- This hollow shaft links motor, brake and gear input in a robot joint. It turns at up to 3,600 rpm with 1.5 N m peak.
- Datum: the joint's output seam, z toward the cap.
- Wave generator: bore 16, 14.8 across two flats, z 40.8 to 49.8, with its hub against the front bearing; it thrusts both ways.
- Front bearing 17 × 26 × 5 at z 49.8, which locates the shaft; rear bearing 20 × 27 × 4 at z 78.1.
- Motor rotor: bore 33, z 56.3 to 75.3, without screw holes.
- Brake disc: bore 19, 17.8 across flats, z 84 to 90.5, free to slide.
- Encoder ring: bore 17.5, z 96 to 98.
- A slow Ø10 cable tube runs through the middle. Its bearing, 10 × 15 × 4 at z 94, and its seal, 10 × 14 × 3 at z 90.7, sit in the shaft.
- Greased in front, dry at the brake. 3,000 a year.

Eight units sit on or in this shaft, so the order of diameters comes first. It is thickest at the rotor and steps down toward both ends: 17 and 16 in front, 20, 19 and 17.5 behind. Each unit slides over the seats beyond its own.

It is turned from C45, and the bearing seats are ground 0.01 over the bores. A Ø19 shoulder stops the front bearing. The wave generator presses on that bearing's inner ring, and a circlip keeps both in place.

The bore is 11.8, which leaves 0.9 round the cable tube and about 1.5 of steel under the front flats. The rotor is bonded on two lands, each 3 wide, with the shaft turned down to Ø16 between them to save weight and inertia. At 1.5 N m that waist sees under 3 MPa of shear. The tail is bored to 15 and 14 for the tube's bearing and seal.

The model, in build123d:

```python
"""Large rotor shaft."""

from collections import namedtuple
from dataclasses import dataclass
from build123d import *

LEAD, EDGE = 0.5, 0.3  # lead-in chamfers
SLIP = 0.03  # clearance of pilots and bonded hubs
TIGHT = 0.01  # bearing seats and wave generators, k5
NIP = 0.3  # gap between the cable tube's seal and its bearing
HUB_LIP = 3
ROLLER_Z, ROLLER_W = 5.5, 10  # crossed roller bearing
CUP_Z = ROLLER_Z + ROLLER_W + HUB_LIP + 1
CUP_PILOT = 3
COVER_T = 5
TUBE_D = 11
TUBE_END = 10
TUBE_SEAL_D, TUBE_SEAL_W = 14, 3  # between rotor shaft and cable tube
SHAFT_BORE, BRAKE_SEAT, SHAFT_END, FLAT, ROTOR_LAND = 11.8, 19, 17.5, 0.6, 3  # rotor shaft
CLIP_GROOVE = 1.1
WAVE_H = 1.4
ENCODER_ROOM = 7
ENCODER_GAP = 0.4
READ_HEAD = (5, 5, 1)
BOARD_T = 1.6
BOARD_DEPTH = 9.5
PLATE_LEG = 3
Link = namedtuple("Link", "count turn dowel")  # screws into the next link: how many, and the direction of the first; and that of the two dowels, to each side
Hub = namedtuple("Hub", "thread count pcd turn")  # screws from the hub into the output flange
Arm = namedtuple("Arm", "screws pin")  # of an arm tube: the direction of its two opposite rows of screws, and that of the cross pin
Gear = namedtuple("Gear", "size ratio pitch_d depth rated peak")
Spline = namedtuple("Spline", "d width pcd count screw")
Boss = namedtuple("Boss", "d bore thick pcd count thread screw dowels")  # of the flexspline
Cam = namedtuple("Cam", "bore groove")  # of the wave generator and its circlip
Bearing = namedtuple("Bearing", "bore d width")
Motor = namedtuple("Motor", "d stack winding rim gap_d bore lead rated peak")
FRONT_BEARING, REAR_BEARING, TUBE_BEARING = Bearing(17, 26, 5), Bearing(20, 27, 4), Bearing(TUBE_END, 15, 4)  # 6803, 6704, 6700


@dataclass(eq=False)
class Size:
    """One size of joint module, with the diameters and heights that follow from its units."""
    name: str
    dia: float
    length: float  # seam to the cap's seat
    branch_z: float
    branch_x: float  # barrel axis to the branch's face
    cap_turn: float
    mark_turn: float
    wall: float  # of the housing, where it is cored
    metal: str  # of the output hub
    link: Link
    hub: Hub
    arm: Arm
    seal_d: float
    gear: Gear
    spline: Spline
    boss: Boss
    cam: Cam
    motor: Motor
    carrier_land: float  # the length over which the motor carrier lies in the housing, on heat paste
    carrier_screw: float
    post: float  # standoffs under the board

    def __post_init__(self):
        self.bore, self.lid_seat, self.lid_d, self.cap_pcd = self.dia - 14, self.dia - 11.5, self.dia - 19, self.dia - 7
        self.retainer_d, self.retainer_pcd = self.dia - 4, self.dia - 12
        self.roller_d, self.roller_bore, self.land_d = self.dia - 20, self.dia - 45, self.dia - 40
        self.pilot_d, self.link_pcd, self.link_bore, self.link_ring = self.dia - 6, self.dia - 15, self.dia - 22, self.dia - 26
        self.retainer_ring, self.dowel_pcd = self.roller_d + 1, self.roller_bore - 8
        self.cover_d, self.carrier_pcd = self.bore - 1, self.bore - 8
        self.hub_top = CUP_Z + (CUP_PILOT if self.boss.bore > TUBE_D else 0)
        self.spline_z = CUP_Z + self.gear.depth
        self.cover_z = self.spline_z + self.spline.width
        self.cam_top = self.cover_z - 0.3
        self.carrier_z = self.cover_z + COVER_T
        self.land_top = self.carrier_z + self.carrier_land
        self.front_z = self.cover_z + 1.5
        self.front_top = self.front_z + FRONT_BEARING.width
        self.stack_z = self.carrier_z + 1 + self.motor.winding
        self.stack_top = self.stack_z + self.motor.stack
        self.winding_d = self.motor.d - 2 * self.motor.rim
        self.board_z = self.length - BOARD_DEPTH
        self.brake_z = self.board_z - self.post
        self.rear_z = self.brake_z - WAVE_H - REAR_BEARING.width
        self.carrier_seat = self.cover_z + 0.5 + self.carrier_screw
        self.motor_ring_z = self.board_z - ENCODER_ROOM + 0.5
        self.tail_z = self.motor_ring_z + 2
        self.tube_bearing_z = self.tail_z - TUBE_BEARING.width
        self.tube_seal_z = self.tube_bearing_z - TUBE_SEAL_W - NIP
        self.track_z = self.board_z - READ_HEAD[2] - ENCODER_GAP
        self.output_ring_z = self.track_z - 2.5
        self.plate_z = self.board_z + BOARD_T + PLATE_LEG


LARGE = Size("Large", dia=90, length=112, branch_z=61, branch_x=52, cap_turn=32, mark_turn=0,
             wall=5, metal="alloy steel 42CrMo4", seal_d=58,
             link=Link(count=12, turn=15, dowel=87), hub=Hub(thread=4, count=8, pcd=35, turn=22.5), arm=Arm(screws=45, pin=120),
             gear=Gear(size=20, ratio=120, pitch_d=50.8, depth=21.3, rated=52, peak=107), spline=Spline(d=70, width=7.5, pcd=62, count=16, screw=16),
             boss=Boss(d=32, bore=16, thick=4.3, pcd=24, count=8, thread=5, screw=14, dowels=0), cam=Cam(bore=16, groove=15.2),
             motor=Motor(d=60, stack=15, winding=4, rim=1.8, gap_d=43, bore=33, lead=1.3, rated=0.75, peak=1.5), carrier_land=20, carrier_screw=20, post=19)


def circle(pcd, count, z=0, turn=0):
    """Places on a bolt circle."""
    return [Rot(0, 0, turn + 360 * k / count) * Pos(pcd / 2, 0, z) for k in range(count)]


def half_section(*corners):
    """The half section of a round piece, from corners (diameter, z) or (diameter, z, chamfer)."""
    spots = [Vector(c[0] / 2, c[1]) for c in corners]
    points = []
    for k, (corner, spot) in enumerate(zip(corners, spots)):
        beside = (spots[k - 1], spots[(k + 1) % len(spots)])
        points += [spot + (other - spot).normalized() * corner[2] for other in beside] if len(corner) > 2 else [spot]
    with BuildSketch(Plane.XZ) as section:
        with BuildLine():
            Polyline(*points, close=True)
        make_face()
    return section.sketch


def ring_section(bore, outside, z0, z1, *edge):
    return half_section((bore, z0, *edge), (outside, z0, *edge), (outside, z1, *edge), (bore, z1, *edge))


def shaft_section(s, over=TIGHT):
    """over: how much the seats exceed the bores of the bearings and of the wave generator."""
    cam, front, rear, rotor = s.cam.bore + over, FRONT_BEARING.bore + over, REAR_BEARING.bore + over, s.motor.bore - SLIP
    brake, end, nose, rotor_z = BRAKE_SEAT - SLIP, SHAFT_END - SLIP, s.spline_z - 3, s.stack_z - 2
    front_stop, rear_stop, collar, nest = FRONT_BEARING.bore + 2, REAR_BEARING.bore + 2, s.motor.bore + 2, TUBE_BEARING.d - TIGHT
    return half_section((SHAFT_BORE, nose), (cam, nose, EDGE), (cam, s.front_z), (front, s.front_z, EDGE), (front, s.front_top),
                        (front_stop, s.front_top), (front_stop, rotor_z - 1), (collar, rotor_z - 1), (collar, rotor_z), (rotor, rotor_z),
                        (rotor, s.stack_top + 2, LEAD), (rear_stop, s.stack_top + 2), (rear_stop, s.rear_z), (rear, s.rear_z), (rear, s.brake_z - 1, EDGE),
                        (brake, s.brake_z - 1), (brake, s.motor_ring_z, EDGE), (end, s.motor_ring_z), (end, s.tail_z, EDGE),
                        (nest, s.tail_z, EDGE), (nest, s.tube_bearing_z), (TUBE_SEAL_D, s.tube_bearing_z), (TUBE_SEAL_D, s.tube_seal_z), (SHAFT_BORE, s.tube_seal_z))


def shaft_waist(s):
    """Root diameter and flanks of the relief between the two lands that carry the rotor."""
    return s.cam.bore, s.stack_z - 2 + ROTOR_LAND, s.stack_top + 2 - ROTOR_LAND


def shaft_groove(s):
    return s.cam.groove, s.spline_z - CLIP_GROOVE, s.spline_z


def shaft_flats(s):
    """Width across, inner end and outer end of the flats that drive the wave generator and the brake disc."""
    return (s.cam.bore - 2 * FLAT - SLIP, s.front_z, s.spline_z - 3), (BRAKE_SEAT - 2 * FLAT - SLIP, s.brake_z, s.tail_z)


s = LARGE

with BuildPart() as part:
    revolve(shaft_section(s), Axis.Z)
    for root, z0, z1 in (shaft_groove(s), shaft_waist(s)):
        revolve(ring_section(root, s.dia, z0, z1), Axis.Z, mode=Mode.SUBTRACT)
    for across, inner, outer in shaft_flats(s):
        with Locations(circle(across, 2, (inner + outer) / 2)):
            Box(2, across, abs(outer - inner), align=(Align.MIN, Align.CENTER, Align.CENTER), mode=Mode.SUBTRACT)

result = part.part
```
